Under a drone's fuselage, four blocks hold the cargo hook and the skids. Each block needs a brace to the side frame against fore-and-aft pushes.

Requirements, from the block's threaded hole as datum:

- Block end: an M8 thread in a flat face that looks outboard.
- Frame end: an M6 stud, 275 mm away along a line that rises at 36° in side view. The stud stands on the frame's inner face, which is 79 mm further outboard than the block's face and parallel to it. It points inboard.
- Load: if the full slung load of 3.9 kN pulls level, each brace sees 1.3 kN along its length, as push or pull.
- Environment: outdoors, with spray and fuel vapour.
- Quantity: 120 a year.

Two parallel faces, 79 mm apart, call for a flat strut with a joggle. I cut it from 5 mm 5052-H32 sheet, 28 mm wide, and bend it twice. The 5 mm thickness lies against the frame, so the joggle itself is 74 mm. Each end is a flat tab with a round end, with a 9 mm hole for the M8 screw and a 6.6 mm hole for the stud.

Buckling sets the thickness. With pinned ends the strut buckles at π² × 70,000 × 292 / 285² = 2.5 kN, about twice the load. A 4 mm strip would buckle at 1.3 kN, with nothing in hand.

The first bend lies 25 mm from its hole, so the load's line passes 6.5 mm beside it. That bends the strip to 1,300 × 6.5 / 117 = 72 MPa, plus 9 MPa of direct stress, against a yield near 190. Bare 5052 stands the weather.

The part in build123d (millimetres):

```python
"""Belly strut. From a hard point to the side frame: four of them take what hook and skids push fore and aft.
The origin is the M8 screw's hole, at the block's face; x runs along the line that rises at 36° in the drone, and y points outboard."""

import math
from build123d import *

COARSE = {3: 0.5, 4: 0.7, 5: 0.8, 6: 1.0, 8: 1.25, 10: 1.5, 12: 1.75, 16: 2.0}
CLEARANCE = {3: 3.4, 4: 4.5, 5: 5.5, 6: 6.6, 8: 9, 10: 11, 16: 17}


def facing(origin, normal, x=None):
    return Plane(origin, x_dir=x, z_dir=normal).location


def rounded(points, closed=True):
    """A wire through (x, y) or (x, y, corner radius) points."""
    pts = [Vector(p[0], p[1]) for p in points]
    bends = []
    for k, p in enumerate(pts):
        r = points[k][2] if len(points[k]) > 2 else 0
        if not r:
            bends.append((p, None, p))
            continue
        a, b = (pts[k - 1] - p).normalized(), (pts[(k + 1) % len(pts)] - p).normalized()
        half = math.acos(a.dot(b)) / 2
        bends.append((p + a * (r / math.tan(half)), p + (a + b).normalized() * (r / math.sin(half) - r), p + b * (r / math.tan(half))))
    edges = []
    for k, (start, middle, end) in enumerate(bends):
        if middle is not None:
            edges.append(Edge.make_three_point_arc(start, middle, end))
        onward = bends[(k + 1) % len(bends)][0]
        if (closed or k + 1 < len(bends)) and (onward - end).length > 1e-6:
            edges.append(Edge.make_line(end, onward))
    return Wire(edges)


def shape(points, r=0):
    """A face with these corners, rounded by r where they give no radius of their own."""
    face = Face(rounded([(*p, r)[:3] for p in points]))
    return face if face.normal_at().Z > 0 else -face


class Holes:
    """Equal holes from the given mouths along one way. kind: drill, blind, ream, dowel (blind), bore, pocket, tap (blind) or tap through."""

    def __init__(self, mouths, way, d, depth, kind="drill", pitch=None):
        self.mouths, self.way, self.d, self.depth, self.kind = [Vector(m) for m in mouths], Vector(way).normalized(), d, depth, kind
        self.pitch = pitch or COARSE.get(d)
        self.core = round(d - self.pitch + 0.01, 1) if "tap" in kind else d

    def solids(self, d, depth):
        return [Solid.make_cylinder(d / 2, depth + 0.5, Plane(m - self.way * 0.5, z_dir=self.way)) for m in self.mouths]

    def cut(self):
        add(self.solids(self.d, self.depth), mode=Mode.SUBTRACT)
        if self.kind == "tap":
            add(self.solids(self.core, self.depth + 3 * self.pitch), mode=Mode.SUBTRACT)
        if self.kind == "dowel":
            add(self.solids(self.d - 0.2, self.depth + 1), mode=Mode.SUBTRACT)

    def heads(self, above=0):
        """Places for screws whose heads bear so far above the mouths."""
        return [facing(m - self.way * above, -self.way) for m in self.mouths]

    def threads(self):
        return [{"male": False, "d": self.d, "pitch": self.pitch, "from": m, "to": m + self.way * self.depth} for m in self.mouths]


def cut(*sets):
    for holes in sets:
        holes.cut()


def bent(line, t, width):
    """A strip across z that lies left of this line, with an inside radius of t at each corner."""
    points = [Vector(p) for p in line]
    ways = [(b - a).normalized() for a, b in zip(points, points[1:])]
    near, far = [], []
    for p, a, b in zip(points, ways[:1] + ways, ways + ways[-1:]):
        turn, q = round(a.cross(b).Z, 6), p + Vector(0, 0, t).cross(a + b) / (1 + a.dot(b))
        near.append((p.X, p.Y, t * (1 + (turn > 0)) * bool(turn)))
        far.append((q.X, q.Y, t * (1 + (turn < 0)) * bool(turn)))
    with BuildPart() as part:
        with BuildSketch():
            add(shape(near + far[::-1]))
        extrude(amount=width / 2, both=True)
    return part.part


SKIN = 3
HALF_W = 200
FRAME_T = 3
FRAME_Y = HALF_W - SKIN - FRAME_T  # the side frames' inner faces
POST_Y = 100
STRUT_T = 5
STRUT_W = 28
STRUT_TAB = 25
STRUT_L = 275
BLOCK_W = 30

joggle = FRAME_Y - STRUT_T - POST_Y - BLOCK_W / 2
with BuildPart() as strut:
    add(bent([(-STRUT_W, 0), (STRUT_TAB, 0), (STRUT_L - STRUT_TAB, joggle), (STRUT_L + STRUT_W, joggle)], STRUT_T, STRUT_W))
    with BuildSketch(Plane.XZ), Locations((STRUT_L / 2, 0)):
        SlotCenterToCenter(STRUT_L, STRUT_W)
    extrude(amount=FRAME_Y, both=True, mode=Mode.INTERSECT)
    cut(*(Holes([(x, y, 0)], (0, 1, 0), CLEARANCE[d], STRUT_T) for x, y, d in ((0, 0, 8), (STRUT_L, joggle, 6))))

result = strut.part
```
